Design the wheel that turns a small drone's rotor and carries its hub. Heights are from the bearing face of the rotor shaft's head.

- Shaft: 1.47 mm, stepped between 10.3 and 10.5 mm to 1.3 mm for its tip and knurled there to 1.4 mm; it ends at 14.1 mm.
- The upper bush's flange, 3.8 mm across, ends at 10.1 mm. End play must come out at 0.2 mm without adjustment.
- Pinion: PA6, 9 teeth, module 0.3, 20°, shift +0.35, at 7.5 mm centres, from 10.1 to 13.8 mm. It arrives from below.
- A cap's underside lies at 14.8 mm, with a 5.2 mm hole round the axis.
- The rotor hub rests at 16.45 mm and is 3.3 mm thick, with a bore of 3.75 mm and 2.95 mm across two flats. A 1.4 mm screw from above enters 4.3 mm below the hub's top.
- 5.2 N·mm at 8,000 rpm, 19 stalled; lift 0.44 N.
- 800,000 yearly.

Centres of 7.5 mm at module 0.3 make 50 teeth in all, so this wheel has 41. One acetal moulding joins teeth, hub and drive stub, so no pressed joint between gear and rotor can slip.

End play is built in. The 1.29 mm bore is blind and 3.8 mm deep, and the gear is pressed on until its floor meets the shaft's end. Its lower face then stands at 14.1 − 3.8 = 10.3 mm, 0.2 mm above the bush.

The teeth are 2.2 mm wide and chamfered below, where the pinion enters. A 1.0 mm web lies in the middle of that width, so the rim shrinks evenly. The groove under the web also takes the gate, whose scar can't touch the bush.

Above, a slim neck passes the cap's hole and ends in a shoulder for the hub. The stub is 3.6 mm round with flats 2.8 mm apart, and drives the hub without relying on the screw. Its 1.1 mm pilot is separated from the shaft's bore by 0.8 mm of plastic.

CAD program (CadQuery, mm):

```python
"""Main gear. Its lower face is z = 0, and stands 10.3 above the bearing face of the shaft's head.

GEAR_Z, HUB_Z, HUB_TOP_Z, BUSH_TUBE_Z and SHAFT_Z are heights from the arm's seam, which lies 3.85 above that bearing face.
"""

import math
import cadquery as cq

WALL = 1.0
DRAFT = 1.0
PILOT_D = 1.1
MODULE = 0.3
GEAR_TEETH = 41
SHIFT = 0.35
GEAR_THINNING = 0.07
GEAR_Z = 6.45
GEAR_W = 2.2
TOOTH_LEAD = 0.35
GEAR_HUB_D, GEAR_RIM_D, STUB_D, STUB_FLATS = 4.4, 9.4, 3.6, 2.8
GEAR_WEB_Z = (GEAR_W - WALL) / 2  # the web lies in the middle, and the gate's scar in the groove under it
BUSH_FLANGE = (3.8, 0.3)
BUSH_TUBE_Z = -3.5
SHAFT_D = 1.47
SHAFT_L = 14.1
TIP_D = 1.3
SHAFT_Z = BUSH_TUBE_Z - BUSH_FLANGE[1] - 0.05
GEAR_FLOOR = 0.8  # the gear is pressed on until this floor stops on the shaft's ground tip, which leaves 0.2 of end play
PRESS = 0.01  # on a shaft's plain diameter; its knurl bites beyond that
HUB_Z = 12.6
HUB_T = 0.9
HUB_GAP = 2.4
HUB_TOP_Z = HUB_Z + HUB_T + HUB_GAP
GEAR_BORE_L = SHAFT_Z + SHAFT_L - GEAR_Z


def slope(angle):
    return math.tan(math.radians(angle))


def polar(r, angle):
    return (r * math.cos(math.radians(angle)), r * math.sin(math.radians(angle)))


def turned(points):
    """A half section of (radius, z) points, turned about the gear's axis."""
    return cq.Workplane("XZ").polyline(points).close().revolve(360, (0, 0), (0, 1))


def involute_teeth(teeth, shift, thinning):
    """A spur gear's outline at 20 degrees, with a tooth on +x."""
    pitch_r = MODULE * teeth / 2
    base, tip, root = pitch_r * math.cos(math.radians(20)), pitch_r + MODULE * (0.95 + shift), pitch_r - MODULE * (1.25 - shift)
    unrolled = lambda r: math.tan(math.acos(min(base / r, 1))) - math.acos(min(base / r, 1))
    half = lambda r: math.degrees((MODULE * (math.pi / 2 + 2 * shift * slope(20)) - thinning) / (2 * pitch_r) + unrolled(pitch_r) - unrolled(r))
    flank, step = (max(root, base) + tip) / 2, 360 / teeth
    outline = cq.Workplane("XY").moveTo(*polar(root, -half(root)))
    for k in range(teeth):
        middle = 360 * k / teeth
        outline = (
            outline.threePointArc(polar(flank, middle - half(flank)), polar(tip, middle - half(tip)))
            .lineTo(*polar(tip, middle + half(tip)))
            .threePointArc(polar(flank, middle + half(flank)), polar(root, middle + half(root)))
            .threePointArc(polar(root - 0.03, middle + step / 2), polar(root, middle + step - half(root)))
        )
    return outline.close()


shoulder, top, bore, web_top = HUB_Z - GEAR_Z, HUB_TOP_Z - GEAR_Z, GEAR_BORE_L, GEAR_WEB_Z + WALL
hub_r, rim_r = GEAR_HUB_D / 2, GEAR_RIM_D / 2
groove_draft = GEAR_WEB_Z * slope(5)

# The wheel's section: the teeth are chamfered at z = 0, so that they slide into mesh
blank_r = MODULE * (GEAR_TEETH - 2 * SHIFT + 2.2) / 2
blank = turned([
    (0, 0),
    (hub_r, 0),
    (hub_r + groove_draft, GEAR_WEB_Z),
    (rim_r - groove_draft, GEAR_WEB_Z),
    (rim_r, 0),
    (blank_r - TOOTH_LEAD * slope(60), 0),
    (blank_r, TOOTH_LEAD),
    (blank_r, GEAR_W),
    (rim_r, GEAR_W),
    (rim_r - (GEAR_W - web_top) * slope(5), web_top),
    (0, web_top),
])

hub = turned([(0, web_top), (hub_r + (shoulder - web_top) * slope(DRAFT), web_top), (hub_r, shoulder), (0, shoulder)])

# The section that drives the hub: round, with two flats
stub_l = top - shoulder
stub = (
    cq.Workplane("XY", origin=(0, 0, shoulder))
    .rect(STUB_D + 1, STUB_FLATS)
    .extrude(stub_l, taper=0.6)
    .intersect(turned([(0, shoulder), (STUB_D / 2, shoulder), (STUB_D / 2 - stub_l * slope(0.6), top), (0, top)]))
)

# The shaft's blind bore, with a lead-in
bore_r, mouth_r = (TIP_D - PRESS) / 2, (SHAFT_D + 0.3) / 2
shaft_bore = turned([(0, 0), (mouth_r, 0), (bore_r, (mouth_r - bore_r) / slope(25)), (bore_r, bore), (0, bore)])

result = (
    involute_teeth(GEAR_TEETH, -SHIFT, GEAR_THINNING)
    .extrude(GEAR_W)
    .intersect(blank)
    .union(hub)
    .union(stub)
    .faces(">Z")
    .edges()
    .chamfer(0.3)
    .cut(shaft_bore)
    .faces(">Z")
    .workplane(origin=(0, 0, top))
    .hole(PILOT_D, top - bore - GEAR_FLOOR)
)
```
